The rear bearing of a servo motor fixes the shaft lengthwise, and with it the encoder's gap. Please design what holds the bearing in its seat.

Datum: the bearing's front face, z = 0, forward positive. It is a 6202, 35 mm outside, and its inner ring, 21.4 mm across, turns at up to 6000 rpm. The aluminium hub round it ends 0.15 mm behind the datum. Three M3 x 16 screws come from behind, at 21.5 mm radius and 120 degrees apart, end at z = 3 and are tightened to 0.4 N m.

On assembly the part passes through a ring with a 51.5 mm bore, and from z = 2 forward the winding's insulators leave a bore of only 50.2 mm. The rotor begins at z = 5.5. The bearing must not creep in its seat when the shaft warms or reverses. 40,000 a year.

The screws come from behind, so the part itself must hold their threads. A flat steel ring does that without nuts. I blank it from 3 mm DC01, tap it and plate it with zinc.

Three millimetres give each M3 screw six turns of thread, end flush with the screws' tips and leave 2.5 mm to the rotor. At 0.4 N m the three screws pull with 3 x 0.4 / (0.2 x 0.003) = 2 kN. All of it lands on the bearing's outer ring, because the hub stops 0.15 mm short.

The 30 mm bore presses on the outer ring only and stays 4.3 mm clear of the turning inner ring. The outside is 49 mm, which leaves 1.5 mm of steel beyond the threads, 1.25 mm all round on the way through the 51.5 mm bore and 0.6 mm all round inside the insulators, which the plate's front millimetre enters.

The part in FreeCAD (millimetres):

```python
"""Bearing plate."""

import math
import FreeCAD as App
import Part
from FreeCAD import Vector

PLATE_D, PLATE_BORE, PLATE_T, PLATE_SCREW_R, PLATE_SCREW_ANGLE = 49, 30, 3, 21.5, 90


def turn(x, y, degrees):
    """The point x, y turned about the axis."""
    c, s = math.cos(math.radians(degrees)), math.sin(math.radians(degrees))
    return x * c - y * s, x * s + y * c


def circle_of(radius, count, start):
    return [turn(radius, 0, start + 360 * k / count) for k in range(count)]


plate = Part.makeCylinder(PLATE_D / 2, PLATE_T)
plate = plate.cut(Part.makeCylinder(PLATE_BORE / 2, PLATE_T))
for x, y in circle_of(PLATE_SCREW_R, 3, PLATE_SCREW_ANGLE):
    plate = plate.cut(Part.makeCylinder(3 / 2, PLATE_T, Vector(x, y, 0)))  # M3

result = plate
Part.show(result)
```
